The right cheek of a toy dinosaur whose eyes light up from inside; 120,000 a year. Datum: jaw pin axis and mid-plane; x to the nape, z to the crown, mm.

- Left shell: 1.6 pilots in 4.2 spigots, 0.8 proud, at (-21, 12) and (10, 12).
- Head cap above a curve through (-33, -3.5), (-11, 20.9) and (19, 14); palate under an arc of radius 77 about (-22, 75.3).
- Jaw pin 1.5, its end knurled to 1.64 from y = 13 to 17.5; a 5.2 cap covers it. Jaw arms reach y = 12.
- Neck ball at (9.5, -10.4), in a dome of radius 9. Its stem rises, leaning 10° forward, to a cross bar 7.4 × 3.8, from 10.4 to 14.2 out, reaching y = 7. Two supply wires come up through the stem and leave it above the bar, in a sleeve 3 across and 3 long.
- Circuit board 1 thick, underside at z = 10, edge at y = 8.5, notches 1.8 wide and 1.2 deep at x = -9 and 3.3.
- Lamp at (-4, 11.3), y = 8.7.
- 25 N at the snout, 55 from the stem's root.

Light has to pass through the cheek, so the shell is moulded in pale ABS. The general wall is 1.8 mm, and the domed eye over the lamp is thinned to 1.2 mm.

The jaw hinge is a round boss standing out to y = 18.6. Its bore is 1.54 mm, so the 1.64 mm knurl bites over about 3 mm and keeps the pin in. A 5.26 mm seat outside takes the cap. Inside, the throat is open to y = 12.3 for the jaw arms.

A box holds the cross bar and carries the snout load of 1.4 N m; its walls in front of and behind the bar are 1.1 mm at the bar's end and only 1.0 mm at the mid-plane. It is the likeliest place to crack and must be load tested. The socket's radius is 9.25 mm, 0.25 mm clear of the neck's dome.

Two slotted ribs hold the board by its notches. Two screw wells with 1.3 mm floors draw this shell to the left one, and a thinned lip tucks under the head cap to hide the joint.

CAD program (CadQuery, mm):

```python
"""Head right."""

import math
import cadquery as cq

JAW_PIN = (5, 75.5)
NECK = (-1.5, 63)
HEAD_UP = 70
JAW_UP = 42
STEM_UP = 30
SKULL = ((-44.9, -3, -1.8, 0.6, 2.4, 0), (-44.8, -17, 13, 6.5, 2.5, -0.1), (-41.5, -21.5, 17.2, 11.5, 2.7, -0.15), (-35, -25, 21, 14, 2.6, -0.15),
         (-28, -24, 21.7, 15.2, 2.5, -0.15), (-21, -18, 21.6, 15.7, 2.8, -0.15), (-12, -9, 24.8, 16.4, 3, -0.1), (-3, -5.2, 27.3, 16.7, 3, -0.05),
         (5, -4.7, 27.6, 15.8, 2.8, 0), (12, -3, 23.6, 12.5, 2.4, -0.05), (16.1, 2, 13, 6, 2.2, 0), (16.3, 6.5, 7.7, 0.6, 2, 0))
EYE = ((-13.6, -0.5, 0.5, 0.4, 2, 0), (-13.5, -4.6, 4.6, 3.4, 2.2, 0), (-6, -8.2, 8.2, 5.6, 2.3, 0), (5, -8.2, 8.2, 5.6, 2.3, 0), (12.4, -4.6, 4.6, 2.8, 2.2, 0),
       (12.5, -0.5, 0.5, 0.4, 2, 0))
WALL = 1.5
HEAD_WALL = 1.8
ZINC = 1
DRAFT = 1
PLAY = 0.2
SEAM = 0.1
CLEAR = 2.2
WELL = 4.2
BOSS = 4.2
SCREW_FLOOR = 1.3
JAW_CAP = (5.2, 2.4)
CAP_L = 2.6
GLUE = 0.06
LEAD_IN = 0.3
STEM_D = 5.6
STEM_FLARE = 9
STEM_BLEND = 0.6
TEE_HALF, TEE_Z, FLATS_Z = (3.7, 7), (10.4, 14.2), 8.6  # the stud's head, a cross bar that plugs into both shells
WIRE_SLEEVE = (1.4, 3, 3)  # bore, outside, long, as shrunk on the supply wires: it bears on the neck stud and takes their pull off the board
SOCKET_R = 9.25
LIP_R = 77
LIP_AT = (-22, 75.3)
CAP_EDGE = ((-33, -3.5), (-29.4, -0.9), (-27.7, 1.8), (-27.1, 6.6), (-26.3, 11.6), (-24.2, 15.6), (-19, 18.5), (-11, 20.9), (-3.4, 22), (3.5, 21.6),
            (8.5, 19.9), (13, 17.6), (19, 14))
CAP_PROUD = 0.5
EYE_AT, EYE_Y, EYE_TILT = (-7.3, 12.2), 12, 12
BARREL_R, BARREL_Y, BARREL_ROOM = 6.7, 18.6, 12.3
PIN_D = 1.5
HEAD_SCREWS = ((-21, 12), (10, 12))
BOARD_HALF = 8.5
BOARD_Z = 10
BOARD_T = 1
BOARD_RIBS = (-9, 3.3)
BOARD_NOTCH = (1.8, 1.2)
EYE_HUB = 2.6
HINGE_LEAN = 52
SIDE = cq.Plane.named("XZ")  # sketches of the left side: its normal points outward
FRONT = cq.Plane.named("YZ")


def polar(r, angle, about=(0, 0)):
    return about[0] + r * math.cos(math.radians(angle)), about[1] + r * math.sin(math.radians(angle))


def place(xz, pitch=0, y=0):
    return cq.Location((xz[0], y, xz[1]), (0, 1, 0), pitch)


HEAD = place(JAW_PIN, HEAD_UP)
NECK_STUD = place(NECK, 90 - STEM_UP)
STUD_IN_HEAD = HEAD.inverse * NECK_STUD
STUD = cq.Plane(STUD_IN_HEAD)
STUD_SIDE = cq.Plane(STUD_IN_HEAD * cq.Location(SIDE))
GAPE = HEAD_UP - JAW_UP
JAW_CAP_SEAT = BARREL_Y + 0.3 - CAP_L


def row_at(rows, t):
    """The row at t (0 to 1) on the cubic spline that the rows steer."""
    last = len(rows) - 3
    knots, t = [0, 0, 0, *range(last + 1), last, last, last], t * last
    span = min(max(int(t), 0), last - 1)
    near = list(rows[span:span + 4])
    for level in (1, 2, 3):
        for j in range(3, level - 1, -1):
            share = (t - knots[span + j]) / (knots[span + j + 4 - level] - knots[span + j])
            near[j] = [a + (b - a) * share for a, b in zip(near[j - 1], near[j])]
    return near[3]


def skin_point(rows, t, angle):
    x, low, high, half, full, lift = row_at(rows, t)
    c, s = math.cos(angle), math.sin(angle)
    k = (abs(c) ** full + abs(s) ** full) ** (-1 / full)
    return cq.Vector(x, half * c * k, (low + high) / 2 + (high - low) / 2 * (s * k + lift * (1 - (s * k) ** 2)))


def skin(rows, wall=0.0, seam=0, count=24, around=20):
    """A smooth body lofted along X; with wall, the body that lies so far inside it."""
    fine = [row_at(rows, k / 200) for k in range(201)]
    run = [0]
    for a, b in zip(fine, fine[1:]):
        run.append(run[-1] + math.hypot(b[0] - a[0], max(abs(q - p) for p, q in zip(a[1:4], b[1:4]))))
    sections = []
    for i in range(count):
        s = run[-1] * i / (count - 1)
        k = min(sum(r <= s for r in run) - 1, 199)
        t, ring = (k + (s - run[k]) / (run[k + 1] - run[k])) / 200, []
        for j in range(around):
            a = math.radians(seam + 360 * j / around)
            across = skin_point(rows, t, a + 0.02) - skin_point(rows, t, a - 0.02)
            along = skin_point(rows, t + 0.002, a) - skin_point(rows, t - 0.002, a)
            ring.append(skin_point(rows, t, a) - across.cross(along).normalized() * wall)
        if i in (0, count - 1):
            x = sum(p.x for p in ring) / around
            ring = [cq.Vector(x, p.y, p.z) for p in ring]
        way = ((ring[1] - ring[-1]) * 8 - (ring[2] - ring[-2])) * (1 / 12)
        edge = cq.Edge.makeSpline([*ring, ring[0]], tangents=[way, way], parameters=[float(j) for j in range(around + 1)], scale=False)
        sections.append(cq.Wire.assembleEdges([edge]))
    return cq.Workplane(obj=cq.Solid.makeLoft(sections))


def prism(points, start, end, draft=0, on=SIDE, radius=0):
    """An outline at height start, drawn to end and narrowing by the draft."""
    outline = cq.Sketch().polygon([*points, points[0]])
    if radius:
        outline = outline.vertices().fillet(radius)
    return cq.Workplane(on).workplane(offset=start).placeSketch(outline).extrude(end - start, taper=draft)


def oblong(x0, x1, y0, y1):
    return (x0, y0), (x1, y0), (x1, y1), (x0, y1)


def rod(at, d, start, end, draft=0, on=SIDE):
    """A pin or hole, d across at start and narrowing by the draft toward end."""
    base = cq.Plane((*at, start), (0.6, 0.8, 0), (0, 0, end - start))
    length = abs(end - start)
    if draft:
        body = cq.Solid.makeCone(d / 2, d / 2 - length * math.tan(math.radians(draft)), length)
    else:
        body = cq.Solid.makeCylinder(d / 2, length)
    return cq.Workplane(obj=body.moved(cq.Location(on) * cq.Location(base)))


def socket():
    """The ball that the neck's dome turns in."""
    tilt = cq.Plane((0, 0, 0), (0, 1, -0.3), (0, 0.3, 1))
    return cq.Workplane(cq.Plane(STUD_IN_HEAD * cq.Location(tilt))).sphere(SOCKET_R)


def mouth(at, d, face, inward):
    """The lead-in chamfer of a hole on a cross axis; inward is 1 where the hole runs away from the mid-plane."""
    return rod(at, d + 2 * LEAD_IN + 0.2, face - 0.1 * inward, face + (LEAD_IN + 0.1) * inward, 45)


def stem_r(z):
    return STEM_D / 2 / math.cos(math.radians(STEM_FLARE)) + z * math.tan(math.radians(STEM_FLARE))


def tee(play=0.0):
    """The left half of a stud's cross bar."""
    half, reach = TEE_HALF
    return prism(oblong(-half - play, half + play, TEE_Z[0] - play, TEE_Z[1] + play), 0, reach + play, 0.55, STUD_SIDE, 0.3)


def anchor():
    """The box that takes a stud's cross bar."""
    half, (low, high) = TEE_HALF[0], TEE_Z
    outside = prism(oblong(-half - 1.25, half + 1.25, low - 2, high + WALL), 22, 0, 0.55, STUD_SIDE)
    return outside.cut(prism(oblong(0.4 - half, half - 0.4, low + 0.35, high - 0.35), -1, 23, 0.55, STUD_SIDE, 0.3))


def anchor_notch():
    """Room for the cross bar, for the stem below it and for the stub of its gate above it."""
    half, (low, high) = TEE_HALF[0], TEE_Z
    stem = prism(oblong(-half - 0.1, half + 0.1, FLATS_Z - 1, low + 0.5), -1, stem_r(low) + STEM_BLEND, 0.55, STUD_SIDE)
    cone = rod((0, 0), 2 * stem_r(FLATS_Z) + 0.5, FLATS_Z - 1, FLATS_Z + 0.5, on=STUD)
    return [tee(0.03), stem.union(cone), prism(oblong(-half, half, high - 0.5, high + PLAY), -1, 2.4, 0.55, STUD_SIDE)]


def under_cap(lift=0.0):
    """All on the left that lies below and behind the cap's edge; lift moves that edge in under the cap."""
    edge = [(x - 0.8 * lift, z + lift) for x, z in CAP_EDGE]
    rim = cq.Workplane(SIDE).spline(edge).lineTo(40, 13).lineTo(40, -40).lineTo(edge[0][0], -40).close()
    return cq.Workplane(obj=cq.Solid.extrudeLinear(cq.Face.makeFromWires(rim.val()), cq.Vector(0.45, -33, -0.75)))


def barrel(wall=0.0):
    """The round boss of the jaw hinge."""
    r, top = BARREL_R - wall, BARREL_Y - wall
    section = cq.Plane(cq.Location(SIDE) * cq.Location((0, 0, 0), (0, 0, 1), 60) * cq.Location(SIDE))
    return (
        cq.Workplane(section)
        .polyline([(0, -1), (r + 0.3, -1), (r, top - 2.2), (JAW_CAP[0] / 2 + 0.5, top), (0, top)])
        .close()
        .revolve(360, (0, 0, 0), (0, 1, 0))
        .edges(cq.selectors.RadiusNthSelector(1))
        .fillet(2.6 - wall)
    )


def eye(wall=0.0):
    return cq.Workplane(obj=skin(EYE, wall, 0, 16, 16).val().moved(place(EYE_AT, -EYE_TILT, -EYE_Y)))


def throat():
    """The opening for the jaw's hinge arms, whose rear face is the jaw's open stop."""
    lean = GAPE - HINGE_LEAN
    heel = polar(EYE_HUB + 0.11, lean)
    return prism((polar(14, lean - 90, heel), polar(1, lean + 90, heel), (-3, 3.5), (-10, 3.5), (-14, -3), (-14, -14)), -1, BARREL_ROOM, 0.5)


def neck_gap():
    """The shells stay open over the neck's dome, where its socket would leave a feather edge."""
    return prism(((-2, -8), (-2, -4.4), (4.6, -2.3), (12.5, -1.1), (12.5, -8)), -1, 5.3, 0.6)


def crown_gap():
    """The shells stay open under the crown of the cap."""
    return prism(((1, -4), (-7.4, -4), (-16, 8), (1, 8)), -8, 33, on=cq.Plane(place((-26, 16.5), -16) * cq.Location(FRONT)))


def gusset():
    """Ties the tall front boss to the cheek."""
    x, z = HEAD_SCREWS[0]
    fin = prism(oblong(x - 0.8, x + 0.8, z - 12, z + 12), 18, 1, 0.6)
    side = ((-0.8, z - 1.5), (-9, z - 6.5), (-16, z - 11), (-16, z + 5.5), (-9, z + 5.5), (-0.8, z + 1.5))
    return fin.intersect(prism(side, x - 2, x + 2, on=FRONT)).intersect(skin(SKULL, 1))


def head_shell():
    room = skin(SKULL, HEAD_WALL).union(barrel(WALL))
    room = room.union(eye(1.2))  # the eye is thinned to let the light through
    room = room.cut(anchor())
    for x in BOARD_RIBS:
        room = room.cut(prism(oblong(x - 0.8, x + 0.8, BOARD_Z - 2, BOARD_Z + BOARD_T + 2), 22, 6, 0.6))

    lip = (  # the lip under the cap
        skin(SKULL, ZINC - CAP_PROUD + 0.15)
        .intersect(under_cap(2.6))
        .intersect(prism(oblong(CAP_EDGE[1][0] - 0.9, 30, -30, 40), -1, 30, 0.5))
    )
    below_lip = prism(oblong(-50, -3, -45, 3), -1, 30).cut(rod(LIP_AT, 2 * LIP_R, -40, 40))
    shell = (
        skin(SKULL)
        .intersect(under_cap(-SEAM))
        .union(lip)
        .cut(below_lip)
        .union(barrel())
        .union(eye())
        .cut(room)
        .cut(throat())
        .cut(neck_gap())
        .cut(crown_gap())
        .cut(socket())
        .intersect(prism(oblong(-90, 90, -90, 130), 0, 60))
    )

    # wells that take the left half's spigots and the screws' heads
    shell = shell.union(rod((0, 0), JAW_CAP[0] + 2, BARREL_ROOM, BARREL_Y - 1, -DRAFT))
    inside = skin(SKULL, 0.4)
    for at in HEAD_SCREWS:
        shell = shell.union(rod(at, WELL + 2.2, 0, 22, -0.6).intersect(inside))
    shell = shell.union(gusset())
    for at in HEAD_SCREWS:
        shell = (
            shell.cut(rod(at, WELL, 0.8 + SCREW_FLOOR, 25, -0.6))
            .cut(rod(at, CLEAR, 0, 3))
            .cut(rod(at, BOSS + PLAY, -1, 0.8))
        )

    wire_way = rod((0, 0), WIRE_SLEEVE[1] + 2 * PLAY, TEE_Z[1] - 0.5, TEE_Z[1] + WALL + 0.1, on=STUD)
    for notch in (*anchor_notch(), wire_way):
        shell = shell.cut(notch)

    slots = (  # slots for the board
        cq.Workplane(SIDE)
        .workplane(offset=BOARD_HALF - BOARD_NOTCH[1] + 0.1)
        .pushPoints([(x, BOARD_Z + BOARD_T / 2) for x in BOARD_RIBS])
        .rect(2.2, BOARD_T + 0.1)
        .extrude(-2)
    )
    return (
        shell.cut(slots)
        .cut(rod((0, 0), PIN_D + 0.04, BARREL_ROOM - 1, 20))
        .cut(rod((0, 0), JAW_CAP[0] + GLUE, JAW_CAP_SEAT, 20))
        .cut(mouth((0, 0), PIN_D, BARREL_ROOM, 1))
        .cut(mouth((0, 0), PIN_D, JAW_CAP_SEAT, -1))
        .cut(mouth((0, 0), JAW_CAP[0], BARREL_Y, -1))
    )


result = head_shell().mirror("XZ")
```
